Inside a robot's forearm, this shaft carries the drive of the last axis from a motor's spur gear to the wrist. It runs through a second, hollow shaft. Positions are from the rear face of its rear bearing.

1. Rear bearing 12 x 28 x 8, from 0 to 8 mm; it floats endwise.
2. Spur gear, 12 mm bore with a 4 mm keyway, from 8 to 26 mm.
3. Hollow shaft with an 18 mm bore, from 30 to 406 mm. It turns at its own speed.
4. Front bearing of the same size, from 410 to 418 mm; it locates the shaft.
5. A 2 mm shim, then a mitre gear with a 12 mm bore and a 4 mm keyway, from 420 to 438 mm. The gear must be drawn back onto its shim.

Torque is up to 9.4 N m, reversing, at 2,300 rpm. Twist and play show at the tool. Yearly need: 300.

Both ends are 12 mm for the bearings and gears, and everything between can be thicker. The hollow shaft's 18 mm bore allows 15 mm with 1.5 mm of air all round. That step also gives the shoulders, at 26 mm for the spur gear and at 410 mm for the front bearing.

Over its 384 mm the 15 mm part twists 0.5 degrees at 9.4 N m. Between its bearings the shaft's first whirling speed is about 10,000 rpm, far above 2,300.

I turn it from 42CrMo4 and mill two seats for 4 x 4 x 12 keys. With the key seat cut, the 12 mm ends see roughly 55 MPa in shear.

The front end stops at 437.5 mm, 0.5 mm inside the mitre gear, and has an M5 thread 11 mm deep. An end screw with a washer therefore pulls on the gear, the shim and the bearing, and not on the shaft's own end.

The part in CadQuery (millimetres):

```python
"""Inner shaft."""

import cadquery as cq

FOREARM_LENGTH = 950
PITCH = {3: 0.5, 4: 0.7, 5: 0.8, 6: 1, 8: 1.25, 10: 1.5, 12: 1.75, 16: 2, 20: 2.5, 24: 3}
TAP_DRILL = {3: 2.5, 4: 3.3, 5: 4.2, 6: 5, 8: 6.8, 10: 8.5, 12: 10.2, 16: 14, 20: 17.5, 24: 21}
KEYS = {12: (4, 4, 2.5), 19: (6, 6, 3.5), 30: (6, 6, 3.5), 32: (10, 8, 5)}  # DIN 6885: wide, high, deep; the hollow 30 takes a size less
KEY_12 = 12
BEARINGS = {"6000": (10, 26, 8), "6001": (12, 28, 8), "6906": (30, 47, 9), "6813": (65, 85, 10), "6815": (75, 95, 10)}  # all with C3 clearance


def journal_of(bearing_number):
    """A k5 journal."""
    bore = BEARINGS[bearing_number][0]
    return bore + (0.01 if bore > 18 else 0.005)


def key_plane(shaft, middle):
    """The floor of a key seat on the +X side of a shaft."""
    return cq.Plane(origin=(shaft / 2 - KEYS[shaft][2], 0, middle), xDir=(0, 0, 1), normal=(1, 0, 0))


def key_shape(shaft, middle, length):
    wide, high, _ = KEYS[shaft]
    return cq.Workplane(key_plane(shaft, middle)).slot2D(length, wide).extrude(high)


EDGE = 0.5
SMALL_MITRE_WEB = 15
HOUSING_FRONT = 490
MOTOR_PLATE_THICK = 14
TUBE_BACK = HOUSING_FRONT + MOTOR_PLATE_THICK
PLATE_BEARING_IN = 7
END_THREAD = (5, 11)
SHOULDER_15 = 15
JOURNAL_12 = journal_of("6001")
INNER_SHAFT_BACK = TUBE_BACK - PLATE_BEARING_IN
INNER_SHAFT_LONG = FOREARM_LENGTH - SMALL_MITRE_WEB - 0.5 - INNER_SHAFT_BACK
INNER_SHAFT_SHOULDERS = (26, INNER_SHAFT_LONG - 27.5)
INNER_SHAFT_KEYS = (17, INNER_SHAFT_LONG - 10)

# The turned shape, with every outer corner chamfered
low, high = INNER_SHAFT_SHOULDERS
journal, shoulder = JOURNAL_12 / 2, SHOULDER_15 / 2
part = (
    cq.Workplane("XZ")
    .polyline([
        (0, 0),
        (journal - EDGE, 0),
        (journal, EDGE),
        (journal, low),
        (shoulder - EDGE, low),
        (shoulder, low + EDGE),
        (shoulder, high - EDGE),
        (shoulder - EDGE, high),
        (journal, high),
        (journal, INNER_SHAFT_LONG - EDGE),
        (journal - EDGE, INNER_SHAFT_LONG),
        (0, INNER_SHAFT_LONG),
    ])
    .close()
    .revolve(360, (0, 0, 0), (0, 1, 0))
)

# Key seats
for middle in INNER_SHAFT_KEYS:
    part = part.cut(key_shape(12, middle, KEY_12))

# Tapped hole in the end, with its core drilled three pitches deeper
thread, depth = END_THREAD
result = (
    part.faces(">Z")
    .workplane(origin=(0, 0, INNER_SHAFT_LONG))
    .cboreHole(TAP_DRILL[thread], thread, depth, depth + 3 * PITCH[thread])
)
```
